A tracked chassis rolls on pairs of 210 mm wheels, and each pair shares one turning 30 mm shaft. This part holds that shaft under the side beam. From the shaft's centre, the beam's flat floor is 111.5 mm up and takes four M10 screws, 50 mm fore and aft and 28 mm to either side. The wheels' rims begin 43 mm either side of the middle and their hubs at 74 mm. Two 30206 taper roller bearings, 62 mm outside, have their cups' backs at 38 mm either side, with 65 x 12 mm mud seals outside them. At the front position a 26 mm wide idler disc passes through the middle, and its rim can come within 36.5 mm of the shaft's centre. On a stone the pair carries 8.2 kN, with 5.8 kN sideways at the tread. Grease must reach the bearings. Volume is 2,100 a year.

Between the rims there is room for a barrel on two legs, but not for a solid block, because the idler has to pass. That shape and 2,100 pieces a year suit a sand casting in ductile iron, cored through the barrel.

The barrel is 76 mm across and 144 mm long, which leaves 2 mm to each wheel hub. Its waist narrows to 66 mm and clears the idler by 3.5 mm.

The legs are 11 mm thick and stop 3 mm short of the rims. They widen from 52 mm at the shaft to 76 mm at the feet. Sideways load bends each with 2.9 kN x 30 mm = 87 N m, about 80 MPa; overturning adds some 25.

The feet stay 16 mm from the middle, 3 mm clear of the idler. Their tops are milled, and the screws get spotfaces. Cups and seals each press in from their own end to a shoulder. An M6 grease nipple enters at the waist.

CAD program (CadQuery, mm):

```python
"""Roller housing. The origin is the shaft's centre; the shaft runs along z, and the feet face +x, which is up on the chassis."""

import math
import cadquery as cq

LUG_TOP = 38
CARCASS_IN = 16
HORN_OUT = 80
IDLER_Z = 345
WHEEL_D = 210
WHEEL_SUNK = 1  # into the rubber, under the chassis' weight
WHEEL_Z = LUG_TOP + CARCASS_IN - WHEEL_SUNK + WHEEL_D / 2
BEARING_OD = 62
BEARING_SEAT = BEARING_OD - 0.03
SHOULDER_D = 54
SHAFT_SEAL = (45, 65, 12)
SEAL_AT = 20
BORE_END = 34
ROLLER_SHOULDER, HOUSING_D, WAIST_D, WAIST_HALF, NIPPLE_TURN = 38, 76, 66, 24, 135
HOUSING_HALF = ROLLER_SHOULDER + BORE_END
WHEEL_IN = HORN_OUT / 2 + 3
LEG_OUT, LEG_T, LEG_HALF = WHEEL_IN - 3, 11, (26, 38)
FOOT_IN, FOOT_T, FOOT_HALF, FOOT_FILLET, SPOTFACE_D = 16, 13, 62, 3, 18
FOOT_BOLT_ALONG = 50
FOOT_BOLT_ACROSS = (FOOT_IN + LEG_OUT) / 2
BLOCK_H = 80
FLOOR_T = 10
GUIDE_H = 25
GUIDE_GAP = BLOCK_H + 1
SIDE_LOW = IDLER_Z - GUIDE_GAP / 2 - GUIDE_H
BEAM_UNDER = SIDE_LOW - FLOOR_T
ROAD_FOOT_H = BEAM_UNDER - WHEEL_Z
CLEARANCE = {5: 5.5, 6: 6.6, 8: 9, 10: 11, 12: 13.5}


def polar(r, degrees):
    return r * math.cos(math.radians(degrees)), r * math.sin(math.radians(degrees))


def turned(outline):
    """The solid of revolution about z, from its diameters and heights."""
    return cq.Workplane("XZ").polyline([(d / 2, z) for d, z in outline]).close().revolve(360, (0, 0), (0, 1))


def both_ways(half):
    """An outline that is the same on both sides of z = 0, from its upper half."""
    return half + [(d, -z) for d, z in reversed(half)]


def bearing_bore(shoulder):
    """One end of a bore, from its mouth. The seal and the cup are each pressed in to a shoulder."""
    seal_d, mouth, step = SHAFT_SEAL[1], shoulder + BORE_END, shoulder + SEAL_AT
    return [(seal_d + 2, mouth), (seal_d, mouth - 1), (seal_d, step), (BEARING_SEAT + 1, step), (BEARING_SEAT, step - 0.5), (BEARING_SEAT, shoulder), (SHOULDER_D, shoulder)]


def bore_room(shoulder):
    return turned(both_ways([(0, shoulder + BORE_END), *bearing_bore(shoulder)]))


NIPPLE_TAP_DEEP = 8
HOUSING_PORT = cq.Plane(origin=(*polar(WAIST_D / 2, NIPPLE_TURN), 0), xDir=(0, 0, 1), normal=(*polar(1, NIPPLE_TURN), 0))


def housing_foot(height, top):
    """One of the two feet, drafted both ways from y = 0, with its face at x = top."""
    under = height - FOOT_T - 3
    return (
        cq.Workplane("XZ")
        .moveTo(under, FOOT_IN)
        .rect(top - under, LEG_OUT - FOOT_IN, centered=False)
        .extrude(FOOT_HALF, taper=1)
        .mirror("XZ", union=True)
    )


def housing_leg(height):
    """It widens from the barrel to the foot, and passes between the wheel's rim and the idler's."""
    end = height - FOOT_T
    outline = (
        cq.Workplane("XY")
        .polyline([(0, -LEG_HALF[0]), (end, -LEG_HALF[1]), (end, LEG_HALF[1]), (0, LEG_HALF[0])])
        .close()
        .extrude(HOUSING_HALF)
    )
    return (
        cq.Workplane("XZ")
        .moveTo(0, LEG_OUT - LEG_T)
        .rect(height, LEG_T, centered=False)
        .extrude(FOOT_HALF, taper=1)
        .mirror("XZ", union=True)
        .intersect(outline)
    )


def housing_body(height, end, top):
    """The barrel on its feet and legs, before any cut."""
    under = height - FOOT_T - 3
    waist = [(HOUSING_D, ROLLER_SHOULDER - 4), (WAIST_D, WAIST_HALF)]
    # where the leg meets the foot's underside
    leg_root = cq.selectors.BoxSelector(
        (under - 0.5, -LEG_HALF[1] - 1, LEG_OUT - LEG_T - 1),
        (under + 1.5, LEG_HALF[1] + 1, LEG_OUT + 1),
        boundingbox=True,
    )
    # where the legs meet the barrel
    barrel_joint = cq.selectors.BoxSelector(
        (15, -HOUSING_D / 2, -LEG_OUT - 2),
        (HOUSING_D / 2 + 5, HOUSING_D / 2, LEG_OUT + 2),
        boundingbox=True,
    )
    return (
        housing_foot(height, top)
        .union(housing_leg(height))
        .edges(leg_root)
        .fillet(FOOT_FILLET)
        .mirror("XY", union=True)
        .union(turned(both_ways([(0, end), (HOUSING_D, end), *waist])))
        .edges(barrel_joint)
        .filter(lambda e: e.geomType() != "LINE" or abs(e.Center().y) > 1)  # not the barrel's seam, at y = 0
        .fillet(FOOT_FILLET)
    )


height = ROAD_FOOT_H

above = cq.Workplane("YZ", origin=(height, 0, 0)).rect(4 * FOOT_HALF, 4 * FOOT_HALF).extrude(20)
bolts = cq.Workplane("YZ", origin=(height - FOOT_T, 0, 0)).rarray(2 * FOOT_BOLT_ALONG, 2 * FOOT_BOLT_ACROSS, 2, 2)
spotfaces = bolts.circle(SPOTFACE_D / 2).extrude(-4)
bolt_holes = (
    cq.Workplane("YZ", origin=(height - FOOT_T, 0, 0))
    .rarray(2 * FOOT_BOLT_ALONG, 2 * FOOT_BOLT_ACROSS, 2, 2)
    .circle(CLEARANCE[10] / 2)
    .extrude(FOOT_T)
)
port = cq.Workplane(HOUSING_PORT).circle(6 / 2).extrude(-NIPPLE_TAP_DEEP)  # M6

result = (
    housing_body(height, HOUSING_HALF, height + 5)
    .cut(above)
    .cut(bore_room(ROLLER_SHOULDER))
    .cut(spotfaces)
    .cut(bolt_holes)
    .cut(port)
)
```
